This cover closes the top of a robot's torso round its neck. Heights count from the shoulder beam's top face; x is across, and the neck's axis is at 0.

- The beam has M3 threads at x = ±57.
- Two lifting bosses, 20 mm across, rise from it to 18 mm at x = ±86. Their threads must stay within reach and the eye bolts must seat on metal.
- The torso's shells end at 15.2 mm. Their opening is about 241 mm wide and 115 mm deep, and must be covered with an even seam.
- The neck's servo is a fixed box whose corners reach 38 mm from the axis, up to 34 mm. Above it a bracket turns within a radius of 26 mm.
- Three thin leads leave upward within 31 mm of the axis.
- Painted, indoors, no load. 100 a year.

A flat lid and a cone, printed as one piece in PA12 powder, do the job without a tool.

The lid is 2.5 mm thick and about 243 × 116 mm. It lies 0.3 mm above the shells, and its rim is cut upright, so the seam keeps an even edge where the torso's skin slopes away. Two 21 mm holes let the lifting bosses come up flush with its surface. The eye bolts then press on metal and not on the cover.

The cone has to pass the servo first. Its inside is 39.5 mm in radius up to 37 mm, which clears the box's corners. Above that it closes in to 33 mm, just outside the leads, and ends 31 mm above the lid. The turning bracket has 7 mm of room there.

Two bosses stand on the beam and take M3 screws from above, with 3 mm under each head.

The part in CadQuery (millimetres):

```python
"""Neck collar. Here z counts from the floor that the robot stands on: the shoulder beam's top face is at z = 1348."""

import math
import cadquery as cq

SHELL_WALL = 2.5
FRAME_TOP = 1336
BEAM = 12
TORSO_BACK = 120
TORSO_TOP = 1366
TORSO = [(826, -124, 124, -84, TORSO_BACK, 5, 0), (860, -128, 128, -97, TORSO_BACK, (5, 4.6), 0), (905, -130, 130, -108, TORSO_BACK, (5, 3.8), 0),
         (1000, -135, 135, -120, TORSO_BACK, (5, 3.1), 0), (1085, -146, 146, -126, TORSO_BACK, (5, 2.9), 0), (1180, -151, 151, -128, TORSO_BACK, (5, 2.9), 0),
         (1262, -151, 151, -121, TORSO_BACK, (5, 3), 0), (1315, -146, 146, -101, 106, (4.6, 3.2), 0), (1333, -142, 142, -89, 95, (4.4, 3.3), 0),
         (1348, -136, 136, -76, 82, (4.2, 3.4), 0), (TORSO_TOP, -120, 120, -53, 58, (4, 3.6), 0)]
LID_LAND = (1.6, 2.4)
EYES, EYE_BOSS = (-86, 86), 20  # for eye bolts DIN 580 M8, which are taken out for a show
COLLAR = [(39.5, TORSO_TOP - 5), (42, TORSO_TOP - 5), (42, TORSO_TOP), (51, TORSO_TOP), (50, 1376), (42, 1387), (36, 1397), (33, 1397), (39.5, 1385)]
COLLAR_SCREWS = [(-57, 0), (57, 0)]


def section(z, x0, x1, y0, y1, back, front, mid):
    """The outline at height z, widest at y = mid. back, front: 2 is an ellipse, 3 full, 6 nearly square."""
    x, half, edges = (x0 + x1) / 2, (x1 - x0) / 2, []
    for deep, power in ((y1 - mid, back), (y0 - mid, front)):
        turns = [k * math.pi / 400 for k in range(401)]
        rise = [math.sin(t) ** (2 / power) if 0 < k < 400 else 0 for k, t in enumerate(turns)]
        fine = [(x + half * math.copysign(abs(math.cos(t)) ** (2 / power), math.cos(t)), mid + deep * r) for t, r in zip(turns, rise)]
        run = [0]
        for a, b in zip(fine, fine[1:]):
            run.append(run[-1] + math.dist(a, b))
        marks = [(sum(r <= s for r in run) - 1, s) for s in [run[-1] * k / 12 for k in range(1, 12)]]
        inner = [[a + (b - a) * (s - run[i]) / (run[i + 1] - run[i]) for a, b in zip(fine[i], fine[i + 1])] for i, s in marks]
        ways = [cq.Vector(0, math.copysign(run[-1] / 12, way * deep), 0) for way in (1, -1)]
        points = [cq.Vector(*p, z) for p in (fine[0], *inner, fine[-1])]
        edges.append(cq.Edge.makeSpline(points, tangents=ways, parameters=list(range(13)), scale=False))
    return cq.Wire.assembleEdges(edges)


def even(rows):
    """Rows at even steps, on curves that pass through the given ones and never overshoot them."""
    steps = [math.hypot(b[0] - a[0], max(abs(v - u) for u, v in zip(a[1:5], b[1:5]))) for a, b in zip(rows, rows[1:])]
    rates = [[(v - u) / h for u, v in zip(a, b)] for a, b, h in zip(rows, rows[1:], steps)]
    slopes = [rates[0], *([2 * p * q / (p + q) if p * q > 0 else 0 for p, q in zip(a, b)] for a, b in zip(rates, rates[1:])), rates[-1]]
    out, count = [], max(18, round(sum(steps) / 19))
    for i in range(count):
        s, k = i * sum(steps) / (count - 1), 0
        while k < len(steps) - 1 and s > steps[k]:
            s, k = s - steps[k], k + 1
        t, h = s / steps[k], steps[k]
        out.append([(1 + 2 * t) * (1 - t) ** 2 * a + t * (1 - t) ** 2 * h * p + t * t * (3 - 2 * t) * b + t * t * (t - 1) * h * q
                    for a, b, p, q in zip(rows[k], rows[k + 1], slopes[k], slopes[k + 1])])
    return out


def body(rows):
    """A smooth solid through rows (z, x0, x1, y0, y1, fullness, widest y)."""
    full = []
    for *sizes, fullness, mid in rows:
        back, front = fullness if isinstance(fullness, tuple) else (fullness, fullness)
        full.append((*sizes, back, front, mid))
    return cq.Workplane(obj=cq.Solid.makeLoft([section(*row) for row in even(full)]))


def top_edge(wider, deeper):
    """The outline of the torso's top, so much further out."""
    _, x0, x1, y0, y1, fullness, mid = TORSO[-1]
    return section(0, x0 - wider, x1 + wider, y0 - deeper, y1 + deeper, *fullness, mid)


def make_neck_collar():
    """The lid on the shoulders, which rises to a cone round the neck."""
    foot = FRAME_TOP + BEAM
    outline = cq.Sketch().face(top_edge(*LID_LAND)).circle(COLLAR[0][0] + 0.5, mode="s").clean()
    lid = cq.Workplane("XY", origin=(0, 0, TORSO_TOP - SHELL_WALL)).placeSketch(outline).extrude(SHELL_WALL + 1)
    collar = cq.Workplane("XZ").polyline(COLLAR).close().revolve(360, (0, 0, 0), (0, 1, 0))
    posts = cq.Workplane("XY", origin=(0, 0, foot)).pushPoints(COLLAR_SCREWS).circle(5).extrude(TORSO_TOP - 1 - foot)
    return (
        body(TORSO)
        .intersect(lid)
        .union(collar)
        .union(posts)
        .copyWorkplane(cq.Workplane("XY", origin=(0, 0, TORSO_TOP)))
        .pushPoints(COLLAR_SCREWS)
        .cboreHole(3.4, 6.6, TORSO_TOP - (foot + 3))
        .pushPoints([(x, 0) for x in EYES])
        .hole(EYE_BOSS + 1)
    )


result = make_neck_collar()
```
